This is the turning work surface of a small hand-cranked rotary table. Heights count from its underside.

- It turns on a flat iron ring, 40 mm bore and 51.8 mm outside radius. Oil arrives through a 2 mm hole at 45 mm radius.
- A spindle below has a spigot 11.98 x 6 mm and a 40 mm face. Four M4 screws on a 24 mm circle reach 9.5 mm into the table. Through them, springs draw the table down onto the ring with 550 N.
- A removable plate on top has the same spigot, 6 mm long.
- Clamps use T-nuts DIN 508 M6 x 8: head 13 mm square x 6, neck 7.7, total height 10.
- Work surface at least 90 mm across; radius below 54 mm, as it also works upright; thickness at most 20 mm.
- Angle readable at the rim against a fixed mark, to 5 degrees.
- Loads: 1,000 N down, 5 N m about the axis, 300 N sideways at 51 mm height.
- Chips and coolant; 1,500 a year.

The nuts set the thickness. They need slots 11 mm deep, with a head space of 13.5 x 6.3 mm under 4.7 mm lips. At 15 mm thick, at least 3.5 mm of iron remains below.

Grey cast iron slides well on the iron ring and damps chatter. The disc is turned to 102 mm, then four slots are milled in from the rim.

The worst thrust is at the centre, across two opposite slots, where the springs' pull adds to the load: 1,550 N in all. Counting only the solid hub there, 10.5 mm wide in all, 19.7 N m gives 50 MPa, which grey iron carries.

The underside is relieved by 0.3 mm between radii 20 and 40 mm, so it bears far out, where it resists tipping. The sideways load tips it with 15.3 N m; about the seat's inner edge, 40 mm out, the springs hold it with 22 N m. A groove at 45 mm radius spreads the oil, and a short channel spills some inwards. One 12 mm bore centres both spigots. The rim has 72 engraved lines, every second one longer, except under the slots, where all end at 4 mm.

The part in build123d (millimetres):

```python
"""Table."""

import math
from build123d import *

UP = (Align.CENTER, Align.CENTER, Align.MIN)
EDGE = 0.5  # broken edges
PITCH = {4: 0.7, 5: 0.8, 6: 1, 8: 1.25, 14: 1}  # ISO metric threads; M14 is fine
TICK_ANGLE = 60  # engraved lines
ROOM_D = 40
OIL_R = 45
OIL_D = 2
TABLE_D, TABLE_T, TABLE_EDGE = 102, 15, 2
SLOT_W, SLOT_LIP, SLOT_HEAD, SLOT_DEPTH = 8, 4.7, 13.5, 11  # shallow T-slots that take DIN 508 nuts M6 x 8
SLOT_END = 18
RING_R, RING_W, RING_DEPTH = (43, 33, 23), 2, 0.8  # centring rings
CENTRE_D = 12
SEAT_R, SEAT_RELIEF, OIL_DEPTH = 40, 0.3, 0.5  # the underside bears only outside this radius
TABLE_SCALE = 72, (6.5, 4), 0.35, -2.5  # ticks: count, lengths, depth, angle of the first
WHEEL_SCREW_R = 12
WHEEL_TAP = 11


def rim(part, d, z):
    """The circular edge of that diameter at that height."""
    return [e for e in part.edges().filter_by(GeomType.CIRCLE) if abs(2 * e.radius - d) < 1e-3 and abs(e.arc_center.Z - z) < 1e-3]


def disc(d, z0, z1, mode=Mode.ADD):
    """A turned or bored diameter between two heights."""
    with Locations((0, 0, z0)):
        Cylinder(d / 2, z1 - z0, align=UP, mode=mode)


def core(d):
    return d - PITCH[d]


def drilled(d):
    """How far a drill goes beyond the thread of that size."""
    return 2 * PITCH[d]


def blind_hole(plane, d, depth, thread=None, thread_depth=0):
    """A drilled hole with its point, into the material under the plane; its thread is drawn plain."""
    with BuildSketch(Plane(plane.origin, plane.x_dir, -plane.y_dir), mode=Mode.PRIVATE) as half:
        Polygon((0, 2), (0, -depth - 0.3 * d), (d / 2, -depth), (d / 2, 2), align=None)
        if thread:
            Polygon((0, 2), (0, -thread_depth), (thread / 2, -thread_depth), (thread / 2, 2), align=None)
    revolve(half.sketch.faces(), Axis(plane.origin, plane.z_dir), mode=Mode.SUBTRACT)


def ticks(d, scale, z=0, way=1):
    """Engraves the V-shaped lines of a scale on a rim of that diameter, from its end at z."""
    count, lengths, depth, first = scale
    half = 2 * depth * math.tan(math.radians(TICK_ANGLE / 2))
    for k, length in enumerate(lengths):
        with BuildSketch(Plane.XY.offset(z), mode=Mode.PRIVATE) as lines:
            with PolarLocations(d / 2, count // len(lengths), first + k * 360 / count):
                Polygon((-depth, 0), (depth, -half), (depth, half), align=None)
        extrude(lines.sketch, length, dir=(0, 0, way), mode=Mode.SUBTRACT)


with BuildPart() as table:
    disc(TABLE_D, 0, TABLE_T)
    fillet(rim(table, TABLE_D, TABLE_T), TABLE_EDGE)
    Hole(CENTRE_D / 2)
    chamfer(rim(table, CENTRE_D, 0) + rim(table, CENTRE_D, TABLE_T), EDGE)
    with Locations((0, 0, TABLE_T + RING_W / 2 - RING_DEPTH)):
        for r in RING_R:
            Torus(r, RING_W / 2, mode=Mode.SUBTRACT)
    for width, height in (SLOT_W, SLOT_DEPTH), (SLOT_HEAD, SLOT_DEPTH - SLOT_LIP):
        with BuildSketch(Plane.XY.offset(TABLE_T - SLOT_DEPTH)):
            with PolarLocations(SLOT_END + TABLE_D / 4, 4):
                SlotCenterToCenter(TABLE_D / 2, width)
        extrude(amount=height, mode=Mode.SUBTRACT)
    for place in PolarLocations(WHEEL_SCREW_R, 4, 45).local_locations:
        blind_hole(Plane(place.position, z_dir=(0, 0, -1)), core(4), WHEEL_TAP + drilled(4), 4, WHEEL_TAP)
    with BuildSketch():
        Circle(SEAT_R)
        Circle(ROOM_D / 2, mode=Mode.SUBTRACT)
        with PolarLocations((SEAT_R + OIL_R - OIL_D) / 2, 1, 45):
            SlotCenterToCenter(OIL_R - SEAT_R + OIL_D, OIL_D)  # spills some of the oil inwards
    extrude(amount=SEAT_RELIEF, mode=Mode.SUBTRACT)
    with Locations((0, 0, OIL_DEPTH - RING_W / 2)):
        Torus(OIL_R, RING_W / 2, mode=Mode.SUBTRACT)
    ticks(TABLE_D, TABLE_SCALE)

result = table.part
```
